This part joins a guide and lead screw behind a microplate washer's wall to the plate carrier in front. From the centre of the guide block's top (M3, 20 mm square), the level nut block has M3 threads at x 19, y 26 and 46 mm; the carrier sits on 3 mm pegs at (48.5, -154.5) and (-56.5, -49.5), is held by 6 x 3 mm magnets at (48.5, -52.5) and (-56.5, -157.5), bears a hand's 50 N, and reaches down to the deck with a 60 mm glide at (-2.5, -136). Amid splashes it travels 62 mm left and 80 mm right through a 227 mm slot (x -107 to 120) in the wall at y -23, over a kerb 2.7 mm below the block's top, stops on plates at x -99 and 117, and enters a light barrier's 5 mm slot at y 63, centred 1.5 mm above the block's top; a 6 mm drain hose follows it, and 1,000 are made a year.

Guide block and nut block end at one height, and a flat sheet on them clears the kerb by 2.7 mm. So the arm needs no bend: it is laser cut from 3.04 mm aluminium 5052-H32 (yield 160 MPa) and anodised. A laser can't hold a press fit, so the two peg holes are cut at 2.8 mm and reamed to 2.99 mm after anodising, to grip the pegs.

Behind the wall it is 74 mm wide. Its edges then meet the stops exactly at the ends of travel (117 - 80 = 37 mm from the centre) and sweep 216 mm of the 227 mm slot. In front it widens to 118 mm to reach pegs and magnets, and an 80 x 84 mm window lets the carrier's glide through to the deck.

Without any help from the glide, 50 N at the front peg and magnet, 94 mm from the window's rear edge, bends the two strips beside the window, 38 mm wide together: 50 x 94 / (38 x 3.04² / 6) = 80 MPa, half the alloy's yield.

A finger at the rear enters the light barrier with 1 mm free above and below. Two 4 mm holes take a tie for the hose.

The model, in CadQuery:

```python
"""Arm. The brief's datum, the centre of the guide block's top, is at (-9, 186, 0) here; the axes point the same way."""

import cadquery as cq

PLATE_T = 3.04
M3_CLEAR = 3.4
HOUSE_FRONT = 163
PIN_D = 3
NEST_X = -11.5
NEST_Y = 82.5
CLIP_AT = 51
CARRIER_BOSSES = [(x, s * abs(x)) for x in (CLIP_AT, -54) for s in (-1, 1)]
PEGS, MAGNETS = CARRIER_BOSSES[::3], CARRIER_BOSSES[1:3]  # the carrier lifts off its arm: two pegs place it, two pairs of magnets hold it
MAGNET_D = 6
RAIL_Y = 186
SPINDLE_Y = 222
SENSOR_Y = 249
ARM_X = (-46, 28)
BLOCK_X = -9
NUT_X = 10
NUT_HOLES = (-10, 10)
ARM_TIE = (-40, 195)


def square(a):
    return [(x * a / 2, y * a / 2) for x in (-1, 1) for y in (-1, 1)]


def holes(d, centres):
    return cq.Workplane("XY").pushPoints(centres).circle(d / 2).extrude(PLATE_T)


def prism(points, height):
    """A plate through (x, y) or (x, y, corner radius)."""
    plate = cq.Workplane("XY").polyline([p[:2] for p in points]).close().extrude(height)
    for x, y, radius in [p for p in points if len(p) == 3]:
        plate = plate.edges(cq.selectors.NearestToPointSelector((x, y, height / 2))).fillet(radius)
    return plate


left, right, front, wide = *ARM_X, NEST_Y - 60.5, (NEST_X - 60.5, NEST_X + 57.5)
neck, tail = HOUSE_FRONT - 1.5, SPINDLE_Y + 19

window = (
    cq.Workplane("XY", origin=(NEST_X, NEST_Y, 0))
    .rect(80, 84)
    .extrude(PLATE_T)
    .edges("|Z")
    .fillet(8)
)

arm = (
    prism([(wide[0], front, 3), (wide[1], front, 3), (wide[1], neck, 2), (right, neck, 1), (right, tail, 1), (right - 4, tail),
           (right - 4, SENSOR_Y + 4, 1), (right - 20, SENSOR_Y + 4, 1), (right - 20, tail, 2), (left, tail, 2), (left, neck, 1), (wide[0], neck, 2)],
          PLATE_T)
    .cut(window)
    .cut(holes(PIN_D, [(NEST_X + x, NEST_Y + y) for x, y in PEGS]))
    .cut(holes(MAGNET_D + 0.15, [(NEST_X + x, NEST_Y + y) for x, y in MAGNETS]))
    .cut(holes(M3_CLEAR, [(BLOCK_X + x, RAIL_Y + y) for x, y in square(20)] + [(NUT_X, SPINDLE_Y + y) for y in NUT_HOLES]))
    .cut(holes(4, [(ARM_TIE[0], ARM_TIE[1] + y) for y in (-4.5, 4.5)]))
)

result = arm
```
